In each of two disc drives of a window cleaning robot, a small motor lies flat and must be held on its axis and kept from turning, yet stay free to shift a little lengthwise, since a bearing further along its shaft fixes that direction. The motor's front has a centring boss 10 mm across and 2 mm high, with two M2.5 threads 16 mm apart and 3.5 mm deep; it drops from above into a slot of the plastic chassis, 32.1 mm wide and 2.1 mm long, whose floor is 14 mm below the motor's axis, and a rib of the cover comes down to 28 mm above that floor. Torque is at most about 0.034 N m, the motor runs warm, and 100,000 parts are needed a year.

A flat plate does the whole job: it centres the motor, stands in the slot and is held down by the cover. It is 32 mm wide and 28 mm high, with the motor's hole in the middle, so its lower edge sets the axis 14 mm above the floor.

The torque presses one lower corner on the floor, 14 mm to one side of the axis, and the upper edge on the end of the cover's 18 mm wide rib, 9 mm to the other side: only about 0.034 / 0.023 = 1.5 N on the edges. Strength doesn't decide the material, but creep does, because screws would slowly loosen on plastic beside a warm motor. Galvanised steel keeps its clamp and needs no further coating.

At 1.5 mm thick the plate has 0.6 mm of play along the slot, which leaves the axial position to the bearing. An M2.5 x 4 screw still gets 2.5 mm into the motor without reaching the end of its thread. The centring hole is 10.1 mm and the screw holes are 2.8 mm, so the boss locates the motor and the screws only clamp. Corners of 2 mm radius help the plate into its slot. At 100,000 a year, a progressive die pierces and blanks it.

The part in build123d (millimetres):

```python
"""Motor plate, drawn lying flat: the origin is on the motor's axis at its front face, z runs along the shaft, and y is up in the slot.

FLOOR_Z and MOTOR_Z are heights in the whole robot; only their difference counts here.
"""

from build123d import *

FLOOR_Z, FLOOR_T = 18, 2.5
FLOOR_TOP = FLOOR_Z + FLOOR_T
MOTOR_Z = 34.5
MOTOR_BOSS_D = 10
MOTOR_SCREW = 8
PLATE_W, PLATE_T, PLATE_H, PLATE_R = 32, 1.5, 2 * (MOTOR_Z - FLOOR_TOP), 2

with BuildPart() as plate:
    with BuildSketch():
        RectangleRounded(PLATE_W, PLATE_H, PLATE_R)
        Circle(MOTOR_BOSS_D / 2 + 0.05, mode=Mode.SUBTRACT)
        with GridLocations(2 * MOTOR_SCREW, 0, 2, 1):
            Circle(1.4, mode=Mode.SUBTRACT)
    extrude(amount=PLATE_T)

result = plate.part
```
